Three shafts leave the sealed box of a pool robot: two track drives and one pump. One common part must hold the seals at all three, 180,000 a year.

Take the box's outer face as zero. Its bore is 22.4 mm across and at least 12.5 mm deep, with a step 25.2 mm across and 2.8 mm deep for a 22 × 2 O-ring. Two 2.9 mm screws enter the face 19 mm either side of the axis. The shaft is 8 mm. Each place gets two lip seals of 8 × 16 × 5 mm; the track shafts also need a ball bearing of the same size on the box side.

A gear turns from 16 mm outward, and the part passes a notch 22.2 mm wide just before it. The bearing sees about 210 N radially at peak drive. The pump shaft runs at 2,800 rpm. Outside is chlorinated water at up to 0.3 bar.

Bearing and seals share one straight seat, 15.94 mm across and 15 mm long, so they stay in line. It grips their 16 mm by 0.06 mm. A moulded bore needs taper and couldn't hold that along its length, so the acetal blank is moulded and the seat bored in one operation.

The seat begins 1 mm inside the box's face and ends 14 mm outside it. A 1.5 mm lip with a 10 mm hole closes the outer end and stops the stack as it is pressed in. The nose ends at 15.5 mm, half a millimetre short of the gear.

The spigot is 22 mm across and 10 mm deep, with a tapered end to enter the bore. It squeezes the O-ring from 2 to 1.6 mm, or 20%. Round the seat 3 mm of wall remain for the bearing's load.

A 2.5 mm flange with two ears takes the screws. On the pump the bearing's place stays empty.

The part in OpenSCAD (millimetres):

```openscad
// Seal carrier. Holds two lip seals and, on a track's shaft, a bearing; z points out of the box from the box's outer face.

$fn = 96;

WALL = 2.5;
SMALL_CLEAR = 3.4;
SHAFT_D = 8;
SEAL_WIDTH = 5;
SEAL_SEAT = 15.94;
CARRIER_D = 22;
CARRIER_SPIGOT = 10;
CARRIER_NOSE = 15.5;
CARRIER_EAR = 19;
EAR_WIDTH = 8;
SEAL_STACK = CARRIER_NOSE - 1.5 - 3 * SEAL_WIDTH;  // where bearing and seals begin

r = CARRIER_D / 2;
seat = SEAL_SEAT / 2;
lip = SEAL_STACK + 3 * SEAL_WIDTH;
deep = SEAL_STACK;

section = [
    [seat + 0.5, -CARRIER_SPIGOT],
    [r - 0.8, -CARRIER_SPIGOT],
    [r - 0.1, 1.5 - CARRIER_SPIGOT],
    [r, 0],
    [r + 4, 0],
    [r + 4, WALL],
    [r, WALL],
    [r - 0.14, CARRIER_NOSE - 0.5],
    [r - 0.6, CARRIER_NOSE],
    [SHAFT_D / 2 + 1, CARRIER_NOSE],
    [SHAFT_D / 2 + 1, lip],
    [seat, lip],
    [seat, deep],
    [seat + 0.3, deep - 0.6]
];

module ears() {
    linear_extrude(WALL)
        difference() {
            hull()
                for (x = [-CARRIER_EAR, CARRIER_EAR])
                    translate([x, 0]) circle(d = EAR_WIDTH);
            circle(r + 2);  // ends inside the flange
            for (x = [-CARRIER_EAR, CARRIER_EAR])
                translate([x, 0]) circle(d = SMALL_CLEAR);
        }
}

union() {
    ears();
    rotate_extrude() polygon(section);
}
```
